A camera looks down through a flat ring light at a wafer. This part closes the light's upper side and hides the top of its glowing inner wall from the lens.

Datum: centre of the part's lower face.
- It lies on a frame 210 mm square with R1 corners. The frame's inner edge is an octagon 170 mm across, with a bay in one side: over a length of 50 mm the edge lies 16 mm further out.
- The glowing wall stands below it. Its inner face is an octagon 125 mm across, corners cut by 17 mm, R1.5. Cover the wall's top, but leave the view inside it free.
- A circuit board lies against the lower face. A row of LEDs, 0.5 m long in all and 10.5 mm inside the frame's edge, gives off 11 W, which must reach the frame.
- Headroom above the frame: 2 mm.
- No bare metal or fasteners may face the camera.
- Clean room; 200 a year.

With no fasteners allowed in view, the plate is bonded to the frame and needs no holes except the opening. That leaves through cuts only, so it is laser-cut from 5052-H32 sheet, its upper edges are broken, and it is anodised dark grey.

One millimetre is enough for the heat. If all 11 W crossed the 10.5 mm to the frame inside the plate, the drop would be 11 x 0.0105 / (138 x 0.001 x 0.5) = 1.7 K. At the bay the way is 10.5 + 16 = 26.5 mm, and heat that went straight across would drop 11 x 0.0265 / (138 x 0.001 x 0.5) = 4.2 K, which is still little. This thickness also uses only half the headroom.

The outline repeats the frame's 210 mm square and R1 corners, so both can be pushed against one square fence while the adhesive sets. The opening matches the wall's inner face, 125 mm across with 17 mm corner cuts: it hides the wall's top edge from the lens and takes nothing from the view.

CAD program (build123d, mm):

```python
"""Top plate."""

from build123d import *

SIDE = 210
CORNER_R = 1
OPENING = 125
OPENING_CUT = 17
OPENING_R = 1.5
TOP_T = 1


def octagon(across, cut, radius):
    with BuildSketch() as shape:
        Rectangle(across, across)
        chamfer(shape.vertices(), cut)
        fillet(shape.vertices(), radius)
    return shape.sketch


def rounded(length, width, radius, at=(0, 0)):
    with BuildSketch() as shape:
        with Locations(at):
            RectangleRounded(length, width, radius)
    return shape.sketch


OUTLINE = rounded(SIDE, SIDE, CORNER_R)
APERTURE = octagon(OPENING, OPENING_CUT, OPENING_R)

with BuildPart() as plate:
    extrude(OUTLINE, TOP_T)
    extrude(APERTURE, TOP_T, mode=Mode.SUBTRACT)

result = plate.part
```
